- Drives the wheel that strokes a sanding spindle. Turns with the spindle shaft at 1,720 rpm; 1,500 needed a year.
- Wheel: bronze, 23 teeth, pitch diameter 69.24, face 24 wide, axis 52.62 from the shaft's and square to it.
- Mesh: single start, right hand, axial pitch 9.458, module 3, pressure angle 20 degrees.
- Shaft: 16.98 mm seat with a 5 x 5 x 20 key, centred on the mesh and standing 2 proud.
- Held endwise between a 25 mm ring above and an M16 nut, 24 across flats, below. Up to 35 mm of shaft is free.
- Tooth force along the shaft up to 182 N, reversing at each stroke.
- Dips in SAE 90 gear oil 75 times a minute.

Centre distance and wheel leave a pitch diameter of 36 mm. The thread rubs at π × 0.036 × 1,720 / 60 = 3.2 m/s, so wear matters more than the 182 N. I use 16MnCr5, case hardened to 60 HRC and 0.6 deep, with polished flanks against the bronze.

The root is 28.5 mm across. The keyway's corners reach 11.1 mm from the axis, which leaves 3.2 mm of metal under the thread. At a pitch diameter of 28 the keyway would break through.

Contact runs about 3 / tan 20° = 8 mm to each side of the middle. The worm is 30 long and has its full diameter over 12 mm each way. Its ends are coned back to 27.5 mm, which leaves flat faces for ring and nut. The thread still runs out to a sharp edge there, over about half a turn at each end. Hardened through, that edge can chip into the oil, so it must be milled back to 1 mm wide before hardening; the model doesn't show this.

It is turned and threaded from bar and the keyway broached. The 17 mm bore is ground after hardening, so that the thread runs true.

The model, in CadQuery:

```python
"""Worm. One start, right hand, about its middle; a groove faces the wheel there."""

from math import asin, cos, pi, radians, tan
import cadquery as cq

SIDES = (1, -1)
KEY = 5
KEYWAY_DEPTH = 2.3
MODULE = 3
PRESSURE_ANGLE = 20
WORM_PD = 36
WORM_L = 30
WORM_BORE = 17
LEAD_ANGLE = asin(MODULE / WORM_PD)
LEAD = pi * MODULE / cos(LEAD_ANGLE)

WORM_TIP_D, WORM_ROOT_D = WORM_PD + 2 * MODULE, WORM_PD - 2.5 * MODULE
WORM_BLANK = [(d, side * z) for side in SIDES for d, z in [(WORM_BORE, WORM_L / 2 - 0.5), (WORM_BORE + 1, WORM_L / 2), (WORM_ROOT_D - 1, WORM_L / 2), (WORM_TIP_D, WORM_L / 2 - 3)][::side]]

tip, root, flank = WORM_TIP_D / 2, WORM_ROOT_D / 2, tan(radians(PRESSURE_ANGLE))
groove = [(r, side * (LEAD / 4 + (r - WORM_PD / 2) * flank)) for r, side in ((root, -1), (tip + 0.5, -1), (tip + 0.5, 1), (root, 1))]
path = cq.Workplane(obj=cq.Wire.makeHelix(LEAD, LEAD, WORM_PD / 2))
turn = cq.Workplane("XZ").polyline(groove).close().sweep(path, isFrenet=True)

worm = (
    cq.Workplane("XZ")
    .polyline([(d / 2, z) for d, z in WORM_BLANK])
    .close()
    .revolve(360, (0, 0, 0), (0, 1, 0))
    .rotate((0, 0, 0), (0, 0, 1), 45)
)
for k in range(-3, 3):
    worm = worm.cut(turn.translate((0, 0, (k - 0.25) * LEAD)))
keyway = cq.Workplane("XY").box(WORM_BORE / 2 + KEYWAY_DEPTH, KEY, 2 * WORM_L, centered=(False, True, True))

result = worm.cut(keyway)
```
